The power module that feeds a 750 W motor sits in a closed control box, and its heat has to leave through the box's upright back to still indoor air, without a fan. The module, 44.4 x 22 mm, reaches out through a window of 52 x 40 in the 1.2 mm wall until its cooling face is level with the wall's outside; from the window's middle, its M3 screws lie at x ±19.65, 0.85 mm up, and enter by 4.6 mm, and the wall's own M3 screws lie at x ±28.5, 30 mm up and down, and enter by 4.8. Outside, there is room for 59 mm to the nearer side, 60 down to a fuse holder and 66 up to the box's top. The box belongs to a benchtop crimping press, of which 600 are made a year.

Without a fan, only surface and rising air carry the heat off. I use a finned aluminium profile, 87.5 mm wide, sawn to 80 mm and mounted with its fins upright, so that warm air can rise between them.

Ten fins, 20 mm deep and 2.5 thick, have about 10 x 2 x 20 x 80 = 32,000 mm² of surface, against 7,000 for a flat plate of that size. Between them are gaps of 6.9 mm. Whether this is enough in steady work has to be tested.

The base is 5 mm thick, which takes the full reach of all six screws. It is flat, covers the window on every side, and touches the module directly. All the threaded holes come out in gaps between fins, so they can be drilled and tapped right through. The aluminium is left bare.

CAD program (CadQuery, mm):

```python
"""Heat sink."""

import cadquery as cq

SINK = (87.5, 80)
SINK_BASE = 5
SINK_FIN = (2.5, 20)
SINK_FINS = 10
SINK_SCREWS = [(x, z) for x in (-28.5, 28.5) for z in (-30, 30)]
MODULE_SCREWS = [(s * 39.3 / 2, 0.85) for s in (-1, 1)]

step = (SINK[0] - SINK_FIN[0]) / (SINK_FINS - 1)

fins = (
    cq.Workplane("XY", origin=(0, SINK_BASE + SINK_FIN[1] / 2, 0))
    .rarray(step, 1, SINK_FINS, 1)
    .box(*SINK_FIN, SINK[1])
)

sink = (
    cq.Workplane("XY")
    .box(SINK[0], SINK_BASE, SINK[1], centered=(True, False, True))
    .union(fins)
    .edges("|Z")
    .fillet(1)
)

screw_holes = (
    cq.Workplane("XZ")
    .pushPoints(SINK_SCREWS + MODULE_SCREWS)
    .circle(3 / 2)
    .extrude(-SINK_BASE)
)

result = sink.cut(screw_holes)
```
